A push-pull link in a robot's leg ends in a ball that rocks in an open half socket. This part closes the socket and keeps the ball in when the link pulls.

- Datum: the ball's centre. The ball is 10 mm across, on a neck of 3 mm.
- The link is one piece with a ball at each end, so the part must go on with the link in place.
- The half socket ends 0.3 mm below the datum, in a round register of 18.37 mm diameter, at least 3 mm tall. A laminated shim fills the 0.3 mm, and is peeled at assembly to leave the ball 0.025 to 0.05 mm of end play.
- Two M2 threads in the half socket, on opposite sides and 7.1 mm from its axis, take the part's screws.
- Half of the sockets are themselves held by four M2 screws, whose heads reach in to 9.8 mm from the axis and up to 1.5 mm below the datum. The part must stay above them.
- The link swings up to 34° to every side.
- It pulls with up to 520 N.
- The joint rocks slowly, with grease, and must run without shake.
- The robots need 320 a year.

Since a ball at each end bars a closed ring, the cap has a 3.6 mm slot from its middle to its edge. The 3 mm neck passes through it from the side, and the cap then drops over the ball.

It is turned from phosphor bronze, which runs well on a steel ball. The ball's seat and an 18.4 mm skirt are turned in one cut, so they share an axis. The skirt centres the cap on its register with 0.03 mm of play. Two M2 screws in clearance holes only clamp it.

The cap rises 2.8 mm over the ball's centre, where its opening is 8.3 mm: too small for the ball, but wide enough for the neck at 34°. About 21 mm² of seat, seen along the pull, remain beside the slot, so 520 N press with some 25 MPa. The outside is 20 mm across, which leaves the skirt a 0.8 mm wall.

The model, in FreeCAD:

```python
"""Ball cap. Its slot passes the link's neck."""

import FreeCAD as App
import Part
from FreeCAD import Vector
from math import cos, radians, sin

Z = Vector(0, 0, 1)
play = 0.05
clear = {2: 2.4, 2.5: 2.9, 3: 3.4, 4: 4.5}
ball_d = 10
socket_r = (ball_d + play) / 2
cap_d = 20
cap_t = 2.8
cap_screw_r = 7.1
cap_slot = 3.6
skirt_bore = 18.4
skirt_h = 1.3


def ring(r, count, start=0):
    return [(r * cos(radians(start + 360 * k / count)), r * sin(radians(start + 360 * k / count))) for k in range(count)]


def holes(mouths, out, d, depth):
    """Holes from mouths on a face that looks toward out."""
    return [Part.makeCylinder(d / 2, depth, Vector(*p), out * -1) for p in mouths]


def half_section(*points):
    """The face of a turned piece, from (radius, z) corners."""
    corners = [Vector(r, 0, z) for r, z in points]
    return Part.Face(Part.makePolygon(corners + corners[:1]))


cap_screws = ring(cap_screw_r, 2)

part = half_section((0, 0), (skirt_bore / 2, 0), (skirt_bore / 2, -skirt_h), (cap_d / 2, -skirt_h), (cap_d / 2, cap_t - 0.2), (cap_d / 2 - 0.2, cap_t), (0, cap_t)).revolve(Vector(0, 0, 0), Z, 360)
part = part.cut(Part.makeSphere(socket_r))
part = part.cut(Part.makeBox(cap_slot, cap_d, skirt_h + cap_t, Vector(-cap_slot / 2, 0, -skirt_h)))
for hole in holes([(x, y, cap_t) for x, y in cap_screws], Z, clear[2], cap_t):
    part = part.cut(hole)

result = part.removeSplitter()
Part.show(result)
```
